We need a holder for the switch that stops a lift table at its top height. One a table, 400 a year.

Heights are above the floor. The base rail has an upright flange 50 mm high, with a row of M5 threads at 25 mm height and 50 mm pitch; the holder goes on its inner face. The switch body is 40 mm wide, 16 mm thick and 49 mm high, and its underside must be at 46 mm. Its two M5 screws are 25 mm apart at 86 mm height, and reach 6 mm past its back. Above 120 mm, keep clear: the arm's striker passes there.

On site the fitter sets the deck's top height by 10 mm up or down. One millimetre along the rail changes it by nearly 2 mm. The wand pushes only lightly, but the setting must not creep.

Everything lies in one plane against the rail, so a flat laser-cut plate is enough, with no bend. I take 6 mm S235, because the switch's screws reach 6 mm past its back and can then thread straight into the plate. It is tapped, tumbled and powder coated.

The foot is 86 mm wide and has two slots at the rail's 50 mm pitch. Each lets its screw move 8 mm either way, which shifts the deck's stop by about 15 mm, more than the 10 mm asked for. Two screws 50 mm apart also keep the plate from turning under the wand's push.

Above the foot, the plate narrows to 42 mm, just wider than the switch, and ends level with its top at 95 mm, well under the striker's path. The rail's screws sit below the switch, so a spanner reaches them with the switch in place.

CAD program (OpenSCAD, mm):

```openscad
// Limit bracket, lying flat: y is the height above the floor, and z the plate's thickness.

$fn = 96;

BRACKET_T = 6;
SWITCH_PITCH = 50;
SWITCH_HOLE_Z = 25;
LIMIT_W = 40;
LIMIT_H = 49;
LIMIT_Z = 46;
LIMIT_SCREW_Z = 86;
LIMIT_SCREWS = 25;
LIMIT_SLOT = 16;  // sets the raised height by 15 either way

BRACKET_HOLES = [for (s = [-1, 1]) [s * LIMIT_SCREWS / 2, LIMIT_SCREW_Z]];

CORNER_R = 3;
SLOT_D = 5.5;
SCREW_D = 5;

module foot() {
    translate([0, SWITCH_HOLE_Z])
        square([SWITCH_PITCH + LIMIT_SLOT + 20, 22], center = true);
}

module upright() {
    translate([0, (LIMIT_Z + LIMIT_H + SWITCH_HOLE_Z) / 2])
        square([LIMIT_W + 2, LIMIT_Z + LIMIT_H - SWITCH_HOLE_Z], center = true);
}

// Rounds the inner and the outer corners alike
module rounded(r) {
    offset(r = r) offset(r = -2 * r) offset(delta = r) children();
}

module slot(travel, d) {
    hull()
        for (s = [-1, 1])
            translate([s * travel / 2, 0]) circle(d = d);
}

linear_extrude(height = BRACKET_T)
    difference() {
        rounded(CORNER_R) {
            foot();
            upright();
        }

        for (s = [-1, 1])
            translate([s * SWITCH_PITCH / 2, SWITCH_HOLE_Z])
                slot(LIMIT_SLOT, SLOT_D);

        for (p = BRACKET_HOLES)
            translate(p) circle(d = SCREW_D);
    }
```
